- Holds the worm gear that tilts an underwater camera head, dry at 300 m (3 MPa). 40 a year.
- Datum: the level cross shaft's axis, at mid-width.
- Cross shaft: runs in two end caps with 36 mm spigots. Their flanges seat 25 mm to each side, with three M3 screws each at radius 22.5 mm. The worm wheel between them is 33.2 mm across.
- Worm: fore and aft, 23 mm below the datum. Bearings: 22 × 7 mm, 14 to 21 mm ahead; 24 × 6 mm, 15 to 21 mm behind.
- Motor adapter: 32 mm diameter, 21 to 33 mm behind, with a 2 mm dowel 45° below level, toward the cross shaft's output end, and a sensor's leads opposite it, both at radius 14 mm.
- Motor tube: M36 × 1.5 thread, then a 37 mm sealing spigot; its shoulder is 54.5 mm behind.
- Deck: 56 mm below, with four M6 screws at ±14 mm across, 18 mm ahead and 15 mm behind.
- Worm thrust: 580 N.
- Room: 76 mm wide, 86 mm above the deck.
- A zinc anode bolts on with one M4 screw.

Two shafts at right angles must keep their 23 mm distance under 580 N, so both are bored in one block, milled from 6061-T6. It measures 50 × 83 × 82 mm and stands on the deck.

A plain 36 mm bore goes right through for the caps. The worm's bore is stepped and enters from behind only: 37, the M36 thread, 32, 24, 23, 22 and 18 mm. Each step is smaller than the last, so every seat is cut from one side and shares one axis. The front stays closed by 5.5 mm of metal, which saves a seal.

The two bores overlap by 18 + 11.5 − 23 = 6.5 mm. That opening is where worm and wheel meet, and it needs no cut of its own.

The bore mouths have 0.8 mm chamfers to lead the O-rings in. The M6 foot holes are blind and end about 5 mm from the worm's bore, so the sea cannot enter by a screw.

The part in FreeCAD (millimetres):

```python
"""Tilt housing. Origin at the datum: x along the cross shaft toward its output end, y down, z ahead."""

import math
import FreeCAD as App
import Part
from FreeCAD import Vector

X, Y, Z = Vector(1, 0, 0), Vector(0, 1, 0), Vector(0, 0, 1)
SIDES = (1, -1)  # the cross shaft's output end, and the other
PITCH = {3: 0.5, 4: 0.7, 5: 0.8, 6: 1, 8: 1.25, 12: 1.75, 16: 2}  # ISO metric coarse


def drilled(at, way, d, deep, blind=False):
    """What a drill takes out, with its cone at the end of a blind hole."""
    hole = Part.makeCylinder(d / 2, deep, at, way)
    if blind:
        hole = hole.fuse(Part.makeCone(d / 2, 0, 0.3 * d, at + way * deep, way))
    return hole


def tapped(at, way, m, deep, pitch=0):
    """What a tap and the drill ahead of it take out."""
    pitch = pitch or PITCH[m]
    core = round(m - pitch + 0.01, 1)
    thread = Part.makeCylinder(m / 2, deep, at, way)
    return thread.fuse(drilled(at + way * deep, way, core, 2 * pitch, core < 20))


def polar(r, angle, z=0):
    return Vector(r * math.cos(math.radians(angle)), r * math.sin(math.radians(angle)), z)


PRESS = 0.02
ANODE = (16, 6, 4)


def anode_tap(at, way, m=ANODE[2]):
    return tapped(at, way, m, m + 4.3)


PLATE = 15
DECK_Z = 309
DECK_TOP = DECK_Z + PLATE
FINE = 1.5  # pitch of the motor tube's thread
TILT_Z = 380
MODULE = 1.25
WHEEL_TEETH = 24
WORM_PD = 16
WORM_Y = (MODULE * WHEEL_TEETH + WORM_PD) / 2
WORM_TIP_BEARING_Z = 14
WORM_BEARING_Z = -21
MOTOR_TURN = 45
TILT_LEAD_IN = 0.8
TILT_HALF = 25
TILT_BORE = 36
TILT_FOOT = -54
TUBE_M = 36
TUBE_SEAL = 37
TILT_BASE = TILT_Z - DECK_TOP
TILT_OUTLINE = [(-27, TILT_FOOT, 2), (TILT_BASE, TILT_FOOT, 2), (TILT_BASE, 28, 2), (-27, 28, 14)]  # y, z and corner radius
WORM_ROOM = 23  # ends in a drill's cone, which leads the 608 in
WORM_BORES = [(TUBE_SEAL, -45), (32, WORM_BEARING_Z), (24, -15), (WORM_ROOM, WORM_TIP_BEARING_Z - 0.5), (22 - PRESS / 2, WORM_TIP_BEARING_Z + 7), (18, 22.5)]  # diameter, and the z at which it ends
TILT_CAP_ANGLES, TILT_CAP_R, ADAPTER_KEY_R, SENSOR_WAY = (60, 180, 300), 22.5, 14, 2.4
TILT_FEET = [tapped(Vector(x, TILT_BASE, z), -Y, 6, 17) for x in (-14, 14) for z in (-15, 18)]
TUBE_THREAD = tapped(Vector(0, WORM_Y, -45), Z, TUBE_M, 12, FINE)
TILT_ANODE = anode_tap(Vector(TILT_HALF, 44, -40), -X)
TILT_HOUSING_HOLES = TILT_FEET + [TILT_ANODE] + [tapped(Vector(s * TILT_HALF, p.x, p.y), X * -s, 3, 7) for s in SIDES for p in [polar(TILT_CAP_R, a) for a in TILT_CAP_ANGLES]]
TILT_INNER_HOLES = [drilled(polar(ADAPTER_KEY_R, MOTOR_TURN, WORM_BEARING_Z) + Y * WORM_Y, Z, 2.1, 4, True),  # for the adapter's dowel
                    drilled(polar(-ADAPTER_KEY_R, MOTOR_TURN, WORM_BEARING_Z) + Y * WORM_Y, Z, SENSOR_WAY, 11)]  # for the angle sensor's lead


def near(edges, spots):
    """The edges centred on any of the spots."""
    return [e for e in edges if any(e.CenterOfMass.distanceToPoint(p) < 0.01 for p in spots)]


corners = [Vector(-TILT_HALF, y, z) for y, z, r in TILT_OUTLINE]
housing = Part.Face(Part.makePolygon(corners + corners[:1])).extrude(X * (2 * TILT_HALF))
for y, z, r in TILT_OUTLINE:
    housing = housing.makeFillet(r, near(housing.Edges, [Vector(0, y, z)]))

housing = housing.cut(Part.makeCylinder(TILT_BORE / 2, 2 * TILT_HALF, Vector(-TILT_HALF, 0, 0), X))
for d, end in WORM_BORES:
    housing = housing.cut(Part.makeCylinder(d / 2, end - TILT_FOOT, Vector(0, WORM_Y, TILT_FOOT)))
housing = housing.cut(Part.makeCone(WORM_ROOM / 2, 0, 0.3 * WORM_ROOM, Vector(0, WORM_Y, dict(WORM_BORES)[WORM_ROOM])))
housing = housing.removeSplitter()

mouths = near(housing.Edges, [Vector(-TILT_HALF, 0, 0), Vector(TILT_HALF, 0, 0), Vector(0, WORM_Y, TILT_FOOT)])
housing = housing.makeChamfer(TILT_LEAD_IN, mouths)

for hole in [TUBE_THREAD] + TILT_HOUSING_HOLES + TILT_INNER_HOLES:
    housing = housing.cut(hole)

result = housing.removeSplitter()
Part.show(result)
```
